- Body and rotor guard of a jet-styled toy quadcopter; it must survive 1 m falls. The rotors lift only 0.92 N in all at the battery's nominal voltage, so every gram counts.
- Datum: midway between the side rotors, on the wing's underside; x forward, z up.
- Propellers, 50 mm: centres (59, 0), (0, ±44), (−53, 0); blades from z 2.1 to 5.9.
- Clamped between a floor at z 0 and a cover's foot at z 6. Four 5.8 mm towers at x −19.9 and 25.9, y ±9.5, locate it. A 38.8 x 24.4 mm board lies between them.
- Canopy: 36 x 21 mm, from x 91, seated at z 10.5; pegs 2 x 5 mm at x 100 and 118.
- Fin keels: x −77 to −66, y ±32, 5.8 mm thick, right through; plates 19 x 13 x 1.1 mm beneath, from x −82.
- Nozzle: 21.3 mm bore, at x −90, axis z 2.
- Underneath: lamp strips 24 x 4 x 1.2 mm at (36, ±31), turned ±53° from x; a 0.8 mm aerial wire, 28 mm long, from (−14.8, −10.6) at 227°.
- Aircraft at most 300 mm long, 200 mm span.
- 100,000 a year.

Light and able to take knocks means foam. Expanded polypropylene beads, steam-moulded at about 45 g a litre, give wing, nose, tailplanes and tail ring in one piece of about 4 g.

The clamp sets the thickness at 6 mm, which also hides the blades from the side. Ducts of 55 mm leave the tips 2.5 mm. The middle opening follows the ducts and leaves webs of about 4.2 mm, two beads of 2 mm, so that the mould fills. The front and rear webs press on the four towers and so centre the ducts on the propellers.

The span is 180 mm and the nose ends at x 164. The edge stands upright from z 1 to 3.2, which gives the mould a land to part on at z 2. Only the 12.5 mm tail opening needs a slide. A stub 6 mm long behind the ring carries the nozzle. Lamps and aerial lie in channels 1.6 mm deep. The panel lines are 0.6 mm deep.

The model, in CadQuery:

```python
"""Wing."""

import math
import cadquery as cq

DRAFT = math.tan(math.radians(1))
SIDES = (1, -1)
ROTORS = {"front": (59, 0), "left": (0, 44), "rear": (-53, 0), "right": (0, -44)}
DUCT_R = 27.5
WING_T = 6
WING_PARTING = 2
WING_HALF = [(102, 11, 0), (79.5, 33, 3), (56, 38.5, 3), (10, 90, 6), (-22, 90, 6), (-33, 78, 10), (-44, 43, 8),
             (-56, 43, 8), (-72, 60, 4), (-90, 60, 4), (-97, 38, 4), (-85, 23.5, 3), (-89.5, 10, 0)]
LINE_W, LINE_DEPTH = 0.8, 0.6
PANEL_LINES = [[(-28.5, 38.5), (-38, 38.5), (-37.5, 46), (-27.5, 80), (-23.5, 84.5), (1, 84.5), (45, 37.5)],
               [(-30.5, 48), (-21, 79.5), (-7, 79.5), (-2, 74.5)],
               [(-61, 36.5), (-79, 55), (-76, 57), (-56, 36.5)], [(-66, 36.5), (-81, 52), (-87, 52), (-91, 39), (-82, 30)], [(-83, 26.5), (-68, 26.5)],
               [(37, 20), (32, 26), (39.5, 33)], [(26, 21), (22.5, 25)], [(29, 34.5), (44, 34.5)], [(79, 20.2), (81, 22.2)],
               [(-14, 87.8), (-12, 86)], [(-8.5, 87.8), (-6.5, 86)], [(-3, 87.8), (-1, 86)]]
SHOULDER_HATCH, NOSE_HATCH, HATCH_SIZE = (44, 28.5), 134, 5
NOSE_CHEVRON = [(134.5, 6), (140.5, 0), (134.5, -6)]
NOSE = [(79, 13.6, 14, -6), (93, 14.2, 14.6, -6), (107, 14.4, 14.6, -6), (121, 13.8, 13.6, -5.6), (135, 12.2, 11.6, -4.6),
        (147, 9.8, 9.2, -3.2), (156, 6.9, 6.8, -1.6), (161.5, 3.7, 4.9, -0.1), (164, 1, 3.3, 0.9)]
NOSE_LAND, NOSE_BLEND, NOSE_BLEND_Z = 1.2, 4, 11
RING_X, RING_D, RING_BORE = -90, 25, 12.6
NOZZLE_L = 9
NOZZLE_ROOT_D = 23.5
NOZZLE_EXIT_D = 20
WALL = 1.1  # of the aircraft's mouldings
CANOPY_SEAT = 10.5
CANOPY = [(91, 0), (91.8, 4.8), (94.4, 8.8), (99, 10.4), (106, 10.5), (113, 10), (119.5, 8.9), (123.8, 6.6), (126.2, 3.4), (127, 0)]  # x, radius
CANOPY_PEGS, PEG_D, PEG_DEPTH = (100, 118), 2, 5
FIN_Y = 32
FIN_ROOT = (-77, -44)
FIN_ROOT_T = 5.8
KEEL_FRONT = -66
FIN_PLATE = [(-63, 2.5, 1), (-70, 6.5, 2), (-82, 6.5, 2)]
WELL_HALF, WELL_RIM = 13, 4.2  # the opening in the foam for the board; its webs are two beads thick
LAMP_AT, LAMP_ANGLE, LAMP_SIZE, LAMP_SEAT = (36, 31), 53, (24, 4, 1.2), 1.6
AERIAL_AT = (-14.8, -10.6)
AERIAL_ANGLE = 227
AERIAL_RUN = 28
TOWERS = [(x, y) for x in (-19.9, 25.9) for y in (9.5, -9.5)]


def both(half):
    """The whole outline of a half that lies at y >= 0."""
    return half + [(p[0], -p[1], *p[2:]) for p in half[::-1] if p[1]]


def rect(x0, x1, y0, y1, r=0):
    return [(x0, y0, r), (x1, y0, r), (x1, y1, r), (x0, y1, r)]


def outline(corners, z=0, grow=0):
    """An anticlockwise wire at height z with rounded corners, its sides moved outward by grow."""
    points = [cq.Vector(c[0], c[1], z) for c in corners]
    arcs = []
    for k, p in enumerate(points):
        a, b = (p - points[k - 1]).normalized(), (points[(k + 1) % len(points)] - p).normalized()
        turn = math.atan2(a.cross(b).z, a.dot(b))
        p = p + cq.Vector(a.y + b.y, -a.x - b.x, 0) * (grow / (1 + a.dot(b)))
        r = corners[k][2] and max(corners[k][2] + math.copysign(1, turn) * grow, 0.2)
        reach = r * math.tan(abs(turn) / 2)
        arcs.append((p - a * reach, p + (b - a).normalized() * (r / math.cos(turn / 2) - r), p + b * reach) if r else (p,))
    edges = []
    for arc, after in zip(arcs, arcs[1:] + arcs[:1]):
        if len(arc) > 1:
            edges.append(cq.Edge.makeThreePointArc(*arc))
        edges.append(cq.Edge.makeLine(arc[-1], after[0]))
    return cq.Wire.assembleEdges(edges)


def levels(corners, *heights, at=cq.Location()):
    """A ruled loft through the outline at each (z, grow)."""
    return cq.Solid.makeLoft([outline(corners, z, grow) for z, grow in heights], True).moved(at)


def line_bar(points, z, height, width=LINE_W):
    """A narrow bar along an open line."""
    points = [cq.Vector(x, y, 0) for x, y in points]
    ways = [(b - a).normalized() for a, b in zip(points, points[1:])]
    sides = [cq.Vector(-a.y - b.y, a.x + b.x, 0) * (width / 2 / (1 + a.dot(b))) for a, b in zip(ways[:1] + ways, ways + ways[-1:])]
    border = [p + s for p, s in zip(points, sides)] + [p - s for p, s in zip(points, sides)][::-1]
    return cq.Workplane("XY", origin=(0, 0, z)).polyline([(p.x, p.y) for p in border]).close().extrude(height)


def aerial_place():
    return cq.Location(cq.Vector(*AERIAL_AT, 0), cq.Vector(0, 0, 1), AERIAL_ANGLE)


def lamp_place(side):
    return cq.Location(cq.Vector(LAMP_AT[0], side * LAMP_AT[1], 0), cq.Vector(0, 0, 1), side * LAMP_ANGLE)


def nose_section(x, half, top, bottom):
    """Crown and belly meet at a narrow chine."""
    curve = [(1, 0), (0.87, 0.52), (0.5, 0.89), (0, 1), (-0.5, 0.89), (-0.87, 0.52), (-1, 0)]
    high, low = WING_PARTING + NOSE_LAND / 2, WING_PARTING - NOSE_LAND / 2
    crown = [cq.Vector(x, half * u, high + (top - high) * v) for u, v in curve]
    belly = [cq.Vector(x, -half * u, low + (bottom - low) * v) for u, v in curve]
    steps = [float(k) for k in range(len(curve))]
    return cq.Wire.assembleEdges([cq.Edge.makeSpline(crown, parameters=steps), cq.Edge.makeLine(crown[-1], belly[0]),
                                  cq.Edge.makeSpline(belly, parameters=steps), cq.Edge.makeLine(belly[-1], crown[0])])


def canopy_curve(inset, z=0):
    """The canopy's side line; it stands square to the axis at both ends."""
    ends = {0: inset, len(CANOPY) - 1: -inset}
    points = [cq.Vector(x, r, z) for x, r in CANOPY]
    moved = [p + cq.Vector(ends[k], 0, 0) if k in ends else p + (points[k + 1] - points[k - 1]).normalized().cross(cq.Vector(0, 0, inset))
             for k, p in enumerate(points)]
    return cq.Edge.makeSpline(moved, tangents=[cq.Vector(0, 1, 0), cq.Vector(0, -1, 0)], scale=False)


def tail_bore(length):
    """The opening through the tail ring, which a slide forms."""
    end = RING_X - NOZZLE_L
    return cq.Solid.makeLoft([cq.Wire.makeCircle(RING_BORE / 2 - (x - end) * DRAFT, cq.Vector(x, 0, WING_PARTING), cq.Vector(1, 0, 0))
                              for x in (end - length, ROTORS["rear"][0] - DUCT_R + 2)], True)


def keel_outline():
    return rect(FIN_ROOT[0], KEEL_FRONT, -FIN_ROOT_T / 2, FIN_ROOT_T / 2, 0.9)


def make_wing():
    """Wing, tailplanes, nose and tail ring in one moulding of expanded polypropylene."""
    nose = cq.Workplane(obj=cq.Solid.makeLoft([nose_section(*row) for row in NOSE]))
    hatch = (
        cq.Workplane("XY", origin=(NOSE_HATCH, 0, WING_T))
        .polygon(4, math.sqrt(2) * (HATCH_SIZE + LINE_W))
        .polygon(4, math.sqrt(2) * (HATCH_SIZE - LINE_W))
        .extrude(10)
        .union(line_bar(NOSE_CHEVRON, WING_T, 10))
        .cut(nose.translate((0, 0, -LINE_DEPTH)))
    )
    # it grips the frame's four towers
    well = (
        cq.Workplane("XY", origin=((TOWERS[0][0] + TOWERS[-1][0]) / 2, 0, -1))
        .rect(TOWERS[-1][0] - TOWERS[0][0] + 8, 2 * WELL_HALF)
        .extrude(WING_T + 2)
        .cut(cq.Workplane("XY").pushPoints(list(ROTORS.values())).circle(DUCT_R + WELL_RIM).extrude(2 * WING_T, both=True))
    )

    wing = cq.Workplane(obj=levels(both(WING_HALF), (0, -1), (WING_PARTING - 1, 0), (WING_PARTING + 1.2, 0), (WING_T, -1.6)))
    for side in SIDES:
        for line in PANEL_LINES:
            wing = wing.cut(line_bar([(x, side * y) for x, y in line], WING_T - LINE_DEPTH, 1))
    shoulder_hatches = (
        cq.Workplane("XY", origin=(0, 0, WING_T))
        .pushPoints([(SHOULDER_HATCH[0], side * SHOULDER_HATCH[1]) for side in SIDES])
        .polygon(4, math.sqrt(2) * HATCH_SIZE)
        .polygon(4, math.sqrt(2) * (HATCH_SIZE - 2 * LINE_W))
        .extrude(-LINE_DEPTH)
    )
    wing = wing.cut(shoulder_hatches).union(nose).cut(hatch)

    # tail ring, with the stub that carries the nozzle
    stub, taper = NOZZLE_ROOT_D / 2 - WALL - 0.05, (NOZZLE_ROOT_D - NOZZLE_EXIT_D) / 2 / NOZZLE_L
    ring = (
        cq.Workplane("XZ", origin=(0, 0, WING_PARTING))
        .polyline([(RING_X - 6, 0), (RING_X + 15, 0), (RING_X + 15, RING_D / 2), (RING_X + 1, RING_D / 2), (RING_X, RING_D / 2 - 0.5),
                   (RING_X, stub), (RING_X - 6, stub - 6 * taper)])
        .close()
        .revolve(360, (0, 0, 0), (1, 0, 0))
    )
    wing = wing.union(ring).cut(tail_bore(1))
    for at in ROTORS.values():
        duct = [cq.Wire.makeCircle(DUCT_R + 1.5 * DRAFT * abs(z - WING_PARTING), cq.Vector(*at, z), cq.Vector(0, 0, 1))
                for z in (-15, WING_PARTING - 0.5, 20)]
        wing = wing.cut(cq.Solid.makeLoft(duct, True))

    # the nose is blended into the front duct
    blend = (
        cq.Workplane("XZ", origin=(*ROTORS["front"], NOSE_BLEND_Z))
        .moveTo(DUCT_R - 1, 0)
        .lineTo(DUCT_R, 0)
        .threePointArc((DUCT_R + NOSE_BLEND * (1 - math.sqrt(0.5)), NOSE_BLEND * math.sqrt(0.5)), (DUCT_R + NOSE_BLEND, NOSE_BLEND))
        .lineTo(DUCT_R + NOSE_BLEND, NOSE_BLEND + 1)
        .lineTo(DUCT_R - 1, NOSE_BLEND + 1)
        .close()
        .revolve(360, (0, 0, 0), (0, 1, 0))
    )
    wing = wing.cut(blend).cut(well)

    # seat and peg holes of the canopy, slots and recesses of the fins, channels of the lamps and the aerial
    curve = canopy_curve(-0.15, CANOPY_SEAT)
    seat = cq.Wire.assembleEdges([curve, curve.mirror("XZ")])
    wing = wing.cut(cq.Solid.extrudeLinear(seat, [], cq.Vector(0, 0, 10)))
    pegs = (
        cq.Workplane("XY", origin=(0, 0, CANOPY_SEAT))
        .pushPoints([(x, 0) for x in CANOPY_PEGS])
        .circle(PEG_D / 2 + 0.05)
        .extrude(-PEG_DEPTH - 0.5)
    )
    wing = wing.cut(pegs)
    channel = rect(-LAMP_SIZE[0] - 1, LAMP_SIZE[0] / 2 + 0.5, -LAMP_SIZE[1] / 2 - 0.5, LAMP_SIZE[1] / 2 + 0.5, 1)
    for side in SIDES:
        fin = cq.Location(cq.Vector(0, side * FIN_Y, 0))
        wing = (
            wing.cut(levels(keel_outline(), (0, 0.05), (WING_T, 0.05), at=fin))
            .cut(levels(both(FIN_PLATE), (-1, 0.3), (WALL, 0.2), at=fin))
            .cut(levels(channel, (-1, 0.1), (LAMP_SEAT, 0), at=lamp_place(side)))
        )
    return wing.cut(levels(rect(0, AERIAL_RUN + 2, -1.3, 1.3, 1), (-1, 0.5), (LAMP_SEAT, 0), at=aerial_place()))


result = make_wing()
```
